- Sits on a feed slide and carries the post of a tray pusher and the axis's read head, both hanging beside the bed.
- Datum: centre of the slide's top face, x along the stroke, y to the rear.
- Slide: M4 threads at x = -86 and -43, y = ±25. It is 68 mm wide.
- Another block on the slide begins at x = -10.
- Post: top face 22 x 16 mm at x = -92 to -70, y = 53 to 69, level with the slide's top. M4 threads at x = -86 and -76, y = 61.
- Read head: 26 x 8 mm, top at the same level, M3 screws from below at x = -52 and -36, y = 55.
- The pusher loads the post with up to 120 N along x, 50 mm below the datum.
- Make 40 a year.

Everything here meets one plane, the slide's top, so the part is a flat-bottomed body with a tab to the rear. Milled from 6061-T6, it needs one setting for the bottom and one for the rest.

The body is 96 x 72 x 26 mm, hollowed from above down to an 8 mm floor. That leaves the four slide screws open to a key, and counterbores sink their heads. The end walls are 5 mm and the side walls 2.5 mm.

The tab keeps the floor's 8 mm and is 63 mm wide, enough for post and read head side by side. The pusher's force twists it with 120 x 50 = 6000 N mm, so about 3 x 6000/(63 x 8²) = 4.5 MPa. Radii of 6 mm lead it into the body.

The post is screwed from above through counterbores. The read head hangs from two M3 threads that go through the tab, and its screws come up from below.

The model, in FreeCAD:

```python
"""Tray holder. Body on the feed slide, hollowed from above; its rear tab carries the post of the tray pusher, and the read head."""

import math
import FreeCAD as App
import Part
from FreeCAD import Vector

CLEAR = {3: 3.4, 4: 4.5, 5: 5.5, 6: 6.6}
SINK = {3: (6.5, 3.4), 4: (8, 4.4), 5: (10, 5.4)}


def grid(xs, ys):
    return [(x, y) for x in xs for y in ys]


def row(count, pitch, middle=0):
    return [middle + (k - (count - 1) / 2) * pitch for k in range(count)]


def shifted(points, dx, dy=0):
    return [(x + dx, y + dy) for x, y in points]


def at_z(points, z):
    return [Vector(x, y, z) for x, y in points]


TABLE_X, TABLE_Y = row(5, 43), row(3, 25)
READER_L = 26
READER_Y = 55
READER_HOLES = grid(row(2, 16), [READER_Y])
HOLDER_X, HOLDER_H, HOLDER_WALL, HOLDER_FLOOR = (-112, -16), 26, 5, 8
HOLDER_HOLES = grid(TABLE_X[:2], TABLE_Y[::2])
FEED_READER_X = -44
FEED_LOAD_W = 72
PUSHER_POST_X, PUSHER_POST_Y = (-92, -70), (53, 69)  # in the slide's frame
PUSHER_HOLES = grid(row(2, 10, sum(PUSHER_POST_X) / 2), [sum(PUSHER_POST_Y) / 2])


def bore(points, d, depth):
    """Round holes, down from the points."""
    return [Part.makeCylinder(d / 2, depth, p - Vector(0, 0, depth)) for p in points]


def counterbore(points, m, through):
    return bore(points, CLEAR[m], through) + bore(points, *SINK[m])


def field(xs, ys, r, z, height):
    """A block between two xs and two ys, its upright edges rounded by r."""
    block = Part.makeBox(xs[1] - xs[0], ys[1] - ys[0], height, Vector(xs[0], ys[0], z))
    return block.makeFillet(r, [e for e in block.Edges if e.BoundBox.ZLength > height / 2])


def span(size, middle=0):
    return middle - size / 2, middle + size / 2


def corner(start, centre, r, way, end):
    """A quarter arc whose middle lies from the centre along the diagonal way."""
    k = r * math.sqrt(0.5)
    middle = Vector(centre[0] + way[0] * k, centre[1] + way[1] * k, 0)
    return Part.Arc(Vector(*start, 0), middle, Vector(*end, 0)).toShape()


def rear_tab(xs, ys, r, root, height):
    """The tab behind the body, its outer corners rounded by r and its roots by root."""
    (x0, x1), (y0, y1) = xs, ys
    edges = [
        corner((x0 - root, y0), (x0 - root, y0 + root), root, (1, -1), (x0, y0 + root)),
        Part.makeLine(Vector(x0, y0 + root, 0), Vector(x0, y1 - r, 0)),
        corner((x0, y1 - r), (x0 + r, y1 - r), r, (-1, 1), (x0 + r, y1)),
        Part.makeLine(Vector(x0 + r, y1, 0), Vector(x1 - r, y1, 0)),
        corner((x1 - r, y1), (x1 - r, y1 - r), r, (1, 1), (x1, y1 - r)),
        Part.makeLine(Vector(x1, y1 - r, 0), Vector(x1, y0 + root, 0)),
        corner((x1, y0 + root), (x1 + root, y0 + root), root, (-1, -1), (x1 + root, y0)),
        Part.makeLine(Vector(x1 + root, y0, 0), Vector(x0 - root, y0, 0)),
    ]
    return Part.Face(Part.Wire(edges)).extrude(Vector(0, 0, height))


tab_x = (PUSHER_POST_X[0], FEED_READER_X + READER_L / 2 + 2)
holder = field(HOLDER_X, span(FEED_LOAD_W), 2, 0, HOLDER_H)
tab = rear_tab(tab_x, (FEED_LOAD_W / 2, PUSHER_POST_Y[1]), 2, 6, HOLDER_FLOOR)
holder = holder.fuse(tab).removeSplitter()
holder = holder.cut(field((HOLDER_X[0] + HOLDER_WALL, HOLDER_X[1] - HOLDER_WALL), span(FEED_LOAD_W - HOLDER_WALL), 6, HOLDER_FLOOR, HOLDER_H))
holes = counterbore(at_z(HOLDER_HOLES + PUSHER_HOLES, HOLDER_FLOOR), 4, HOLDER_FLOOR)
holes += bore(at_z(shifted(READER_HOLES, FEED_READER_X), HOLDER_FLOOR), CLEAR[3] - 0.4, HOLDER_FLOOR)

result = holder.cut(holes).removeSplitter()
Part.show(result)
```
